This part closes the rear end of a small air cylinder and stops its piston. From the body's rear face, the opening is 13 mm across for 5.4 mm, then narrows to the 12 mm bore on a cone of 30° to the axis. A retaining ring's inner face lies 2.5 mm deep; its groove, 13.6 mm across, ramps back to the 13 mm seat at 3.2 mm deep, and air enters through the wall from 5.4 mm inward. The piston's bumper, a ring 10 mm across, must meet a flat face 6.0 mm deep and strikes it with up to 750 N. The joint seals 1.0 MPa with an 11 x 1 mm O-ring; 6,000 are needed a year.

The ring's face at 2.5 mm and the stop face at 6.0 mm make the cover 3.5 mm long. In so short a length the O-ring has to sit in the wide 13 mm seat, outside the air inlet. Its groove starts 1 mm from the outer face and is 1.3 mm wide. The floor leaves 0.8 mm to the seat, which squeezes the 1 mm cord by 20%.

The cover is turned from 6061-T6 bar and chromated. The rim is 12.94 mm across, for a free fit. Inside it, a 30° cone matches the body's, so the cover cannot slip into the bore when the ring is being fitted. The rim's length leaves 0.2 mm of end float, room for the ring to spring into its groove; in use the air holds the cover out against the ring. The disc is solid, with a plain flat face for the bumper.

CAD program (build123d, mm):

```python
"""Head cover. z = 0 is the outer face, which bears on the retaining ring."""

from math import radians, tan
from build123d import *

BORE = 12
SEAT_D, SEAT_DEPTH, SEAT_LEAN = 13, 5.4, 30  # the cover's seat in the body
RING_MARGIN = 1.5
COVER_PLAY, COVER_EDGE = 0.06, 0.2
COVER_FLOAT = 0.2  # end play that lets the ring spring in; the air holds the cover out against the ring
HEAD_L = 3.5
HEAD_LAND = 1
GASKET_GROOVE_W = 1.3
GASKET_GROOVE_DEPTH = 0.8
RING_T = 1
COVER_DEPTH = RING_MARGIN + RING_T
COVER_D = SEAT_D - COVER_PLAY
COVER_RIM_L = SEAT_DEPTH - COVER_DEPTH - COVER_FLOAT + COVER_PLAY / 2 / tan(radians(SEAT_LEAN))
HEAD_TIP_D = COVER_D - 2 * (HEAD_L - COVER_RIM_L) * tan(radians(SEAT_LEAN))
CORNER = (Align.MIN, Align.MIN)

with BuildPart() as cover:
    with BuildSketch(Plane.XZ):
        Polygon((0, 0), (COVER_D / 2, 0), (COVER_D / 2, COVER_RIM_L), (HEAD_TIP_D / 2, HEAD_L), (0, HEAD_L), align=None)
        with Locations((SEAT_D / 2 - GASKET_GROOVE_DEPTH, HEAD_LAND)):
            Rectangle(BORE, GASKET_GROOVE_W, align=CORNER, mode=Mode.SUBTRACT)
    revolve(axis=Axis.Z)
    chamfer(cover.edges().filter_by(GeomType.CIRCLE).sort_by(Axis.Z)[0], COVER_EDGE)

result = cover.part
```
